A robot's turntable carries a pointer, and the fixed lid below it needs a raised mark beside which a fitter sees that the waist stands near zero. Measured from the waist axis, the steel lid is 20 mm thick and ends 126 mm ahead; a reducer ring of 111 mm radius stands on it. The pointer is 32 mm wide and centred at zero, its inner face is 127 mm ahead, and its lower end passes 14 mm above the lid all the way round. Screw heads on the lid begin 100 mm to either side. The mark carries no load but gets knocked and dusty, and 200 are needed a year.

The mark has to show beside the pointer and never touch it. Between the reducer's ring and the lid's edge there are 15 mm, so the bar is 14 wide and sits flush with the edge, 1 mm clear of the ring. At 12 high it leaves 2 mm under the pointer, which matters because the bar's outer end lies in the pointer's path.

It is 84 long and set to one side: at zero 58 mm of it stay in view beside the pointer. A plain bar of S235 is laser-cut from 12 mm plate with 2 mm corners. Two M5 screws, 56 apart, hold it to the lid. Their heads sit in 6 mm counterbores, below the top face, so the pointer can't catch them.

The model, in FreeCAD:

```python
"""Index bar, drawn from the middle of its underside. INDEX_AT is where that point lies from the waist axis, with -x ahead."""

import FreeCAD as App
import Part
from FreeCAD import Vector

CLEAR = {3: 3.4, 4: 4.5, 5: 5.5, 6: 6.6, 8: 9, 10: 11, 12: 13.5}
SINK = {5: 10, 6: 11, 8: 14, 10: 18}  # counterbores for socket heads
INDEX_AT, INDEX_L, INDEX_W, INDEX_H = (-119, 32), 84, 14, 12

INDEX_SCREWS = [(INDEX_AT[0], INDEX_AT[1] + k * 28) for k in (-1, 1)]


def rounded(w, h, r, t):
    box = Part.makeBox(w, h, t, Vector(-w / 2, -h / 2, 0))
    uprights = [e for e in box.Edges if e.BoundBox.ZLength > t / 2]
    return box.makeFillet(r, uprights)


def drill(body, places, z, d, depth):
    """Holes from the face at height z, downward."""
    return body.cut([Part.makeCylinder(d / 2, depth, Vector(x, y, z - depth)) for x, y in places])


def counterbore(body, places, z, size, through, sunk):
    body = drill(body, places, z, CLEAR[size], through)
    return drill(body, places, z, SINK[size], sunk)


p = rounded(INDEX_W, INDEX_L, 2, INDEX_H)
p = counterbore(p, [(0, y - INDEX_AT[1]) for _, y in INDEX_SCREWS], INDEX_H, 5, INDEX_H, 6)

result = p
Part.show(result)
```
